A MIG torch is gripped by its 16 mm round neck in a two-part metal clamp, and welding current must not reach that clamp. Design the insulation between them. The clamp's bore is 25 mm and 32 mm long. Its jaws stop 4 mm short of the middle on each side and are drawn together by screws. A complete torch is laid in from the side, so nothing can be threaded over the neck, and no loose pieces should fall out when the clamp opens. The neck gets hot, and the torch must not slip under a 1.5 kg load. Each carriage holds two torches, 150 carriages a year.

Laying the torch in sideways means the lining must be split, so each jaw gets its own half shell, bonded in.

Phenolic laminate insulates and doesn't soften like common thermoplastics, so the grip lasts when the neck is hot. It is turned as a ring and milled down to a half. The bore is 15.97 mm and the outside 24.94 mm, a wall of about 4.5 mm.

Each half stops 1.2 mm short of the middle. The 2.4 mm gap between them lets the screws draw the shells tight on the neck, and the shells still stand 2.8 mm proud of the jaws, so metal can't touch metal. Rims 27 mm across and 2 mm thick sit outside both ends of the jaw. They stop the shell from sliding and lengthen the path for stray current.

The part in FreeCAD (millimetres):

```python
"""Insulator shell. A half shell, bonded in each jaw, so that a whole torch is laid in from the side; it keeps welding current off the carriage."""

import FreeCAD as App
import Part
from FreeCAD import Vector

CLAMP_L = 32
CLAMP_BORE = 25
NECK_D = 16
INSULATOR_D, INSULATOR_BORE, INSULATOR_RIM, INSULATOR_GAP = CLAMP_BORE - 0.06, NECK_D - 0.03, (27, 2), 2.4  # the clamp screws draw the shells tight on the neck
INSULATOR_L = CLAMP_L + 0.2 + 2 * INSULATOR_RIM[1]


def block(x0, x1, y0, y1, z0, z1):
    return Part.makeBox(x1 - x0, y1 - y0, z1 - z0, Vector(x0, y0, z0))


def turned(corners):
    """Revolves corners (radius, z) about z."""
    points = [Vector(radius, 0, z) for radius, z in corners]
    face = Part.Face(Part.makePolygon(points + points[:1]))
    return face.revolve(Vector(0, 0, 0), Vector(0, 0, 1), 360)


INSULATOR_PROFILE = [(INSULATOR_RIM[0] / 2, INSULATOR_L), (INSULATOR_RIM[0] / 2, INSULATOR_L - INSULATOR_RIM[1]), (INSULATOR_D / 2, INSULATOR_L - INSULATOR_RIM[1]),
                     (INSULATOR_D / 2, INSULATOR_RIM[1]), (INSULATOR_RIM[0] / 2, INSULATOR_RIM[1]), (INSULATOR_RIM[0] / 2, 0)]

r = INSULATOR_RIM[0] / 2
part = turned([(INSULATOR_BORE / 2, 0), (INSULATOR_BORE / 2, INSULATOR_L), *INSULATOR_PROFILE])
# keep the half beyond the gap
result = part.common(block(-r - 1, r + 1, INSULATOR_GAP / 2, r + 1, -1, INSULATOR_L + 1)).removeSplitter()
Part.show(result)
```
